The second gear of a servo's train turns directly above the motor, over a fixed post that fills the space at its centre. This part links the gear's driven teeth to a small gear above the post. Heights are in mm from the underside of its toothed rim.

- Driving gear: 11 teeth, module 0.3, 20 degrees, shift +0.4, axis 9.15 away, teeth up to height 1.7.
- Post: 7.5 diameter, up to 3.5.
- Small gear, fixed in this part: 12 teeth, module 0.3, shift +0.45, foot at 3.7, tips turned to 4.17 diameter up to a shoulder at 5.0.
- Other gears: one 5.96 in diameter, 9.15 away, from 1.9 up; a wheel passes overhead at 5.5. Another wheel lies at -0.3.
- Torque 0.6 N m at most, 1,830 rpm, greased; 3,000 a year.

The post rules out a flat wheel with a hub, so the part is a toothed rim under a hollow drum. Fifty teeth of module 0.3 suit the 9.15 mm between axes, with a shift of -0.4 against the driver's +0.4. The 1.5 mm face stays 0.4 mm below the neighbouring small gear.

The drum's 8.5 mm bore clears the post by 0.5 mm all round. Its 10 mm outside leaves a 0.75 mm wall and passes the neighbour with 1.17 mm to spare. That wall is ample: 0.6 N m gives about 6 MPa of shear.

The 1.3 mm roof ends at the small gear's shoulder, 0.5 mm under the wheel overhead. Its toothed hole carries the torque on 12 teeth and centres on their turned tips. A 0.2 mm bevel eases the corner between rim and drum.

The part is 16MnCr5, turned from both ends, hobbed, broached, case-hardened and ground flat.

CAD program (CadQuery, mm):

```python
"""Gear 2 drum."""

import math
import cadquery as cq

STAGE_2 = (0.3, 11, 50, 0.4, -0.4)
STAGE_3 = (0.3, 12, 49, 0.45, -0.45)
PINION_2 = (STAGE_3[0], STAGE_3[1], STAGE_3[3])
WHEEL_2 = (STAGE_2[0], STAGE_2[2], STAGE_2[4])
PRESSURE_ANGLE, BACKLASH = 20, 0.02  # taken off every tooth: a mesh has 0.04, the first 0.06, and the output 0.4 degrees
SEAT_STEP = 0.15  # a pinion's tips are turned down by this where its wheel sits, which leaves a shoulder
SOCKET_GAP = 0.005  # at each flank of a pinion in its wheel, filled with retaining compound
LIGHT_FIT = 0.01
WHEEL_2_T = 1.5
DRUM_D = 10
DRUM_H = 5
DRUM_EDGE = 0.4
BLEND = 0.2
DRUM_BORE, DRUM_ROOF = 8.5, 1.3


def mouth_at(part, z):
    """The inner outlines of the face at this height: on the rim's upper face, the foot of the drum."""
    face = part.faces("|Z").filter(lambda f: abs(f.Center().z - z) < 0.001).val()
    return part.newObject([edge for wire in face.innerWires() for edge in wire.Edges()])


def pitch_r(gear):
    return gear[0] * gear[1] / 2


def tip_r(gear):
    return pitch_r(gear) + gear[0] * (1 + gear[2])


def root_r(gear):
    return tip_r(gear) - 2.25 * gear[0]


def seat_r(gear):
    return tip_r(gear) - SEAT_STEP


def half_tooth(gear, r):
    """Half the angle that an involute tooth spans at radius r."""
    module, teeth, shift = gear
    a = math.radians(PRESSURE_ANGLE)
    b = math.acos(min(pitch_r(gear) * math.cos(a) / r, 1))
    thickness = module * (math.pi / 2 + 2 * shift * math.tan(a)) - BACKLASH
    return thickness / (module * teeth) + math.tan(a) - a - math.tan(b) + b


def polar(r, a):
    return r * math.cos(a), r * math.sin(a)


def toothed(gear):
    """A spur gear's outline, with a tooth on +x."""
    root, tip, step = root_r(gear), tip_r(gear), math.tau / gear[1]
    foot = max(root, pitch_r(gear) * math.cos(math.radians(PRESSURE_ANGLE)))
    middle = (foot + tip) / 2
    at_foot, at_middle, at_tip = [half_tooth(gear, r) for r in (foot, middle, tip)]
    outline = cq.Workplane("XY").moveTo(*polar(root, -at_foot))
    for k in range(gear[1]):
        a = k * step
        if foot > root:
            outline = outline.lineTo(*polar(foot, a - at_foot))
        outline = (
            outline.threePointArc(polar(middle, a - at_middle), polar(tip, a - at_tip))
            .threePointArc(polar(tip, a), polar(tip, a + at_tip))
            .threePointArc(polar(middle, a + at_middle), polar(foot, a + at_foot))
        )
        if foot > root:
            outline = outline.lineTo(*polar(root, a + at_foot))
        outline = outline.threePointArc(polar(root, a + step / 2), polar(root, a + step - at_foot))
    return outline.close()


def socket_points(pinion):
    """The broached hole that a pinion is pressed into. It centres on the turned tips, 0.01 tight across, and its flanks follow the involute without pinching it."""
    inner, outer = pitch_r(pinion) - 0.1, seat_r(pinion) - LIGHT_FIT / 2
    flank = [(r, half_tooth(pinion, r) + SOCKET_GAP / r) for r in (inner + (outer - inner) * k / 3 for k in range(4))]
    tooth = [(r, -half) for r, half in flank] + flank[::-1]
    return [polar(r, k * math.tau / pinion[1] + half) for k in range(pinion[1]) for r, half in tooth]


drum = cq.Workplane("XY").circle(DRUM_D / 2).extrude(DRUM_H)
bore = cq.Workplane("XY").circle(DRUM_BORE / 2).extrude(DRUM_H - DRUM_ROOF)
socket = cq.Workplane("XY").polyline(socket_points(PINION_2)).close().extrude(DRUM_H)

part = toothed(WHEEL_2).extrude(WHEEL_2_T).union(drum)
part = part.faces(">Z").edges().chamfer(DRUM_EDGE)
part = mouth_at(part, WHEEL_2_T).chamfer(BLEND)

result = part.cut(bore).cut(socket)
```
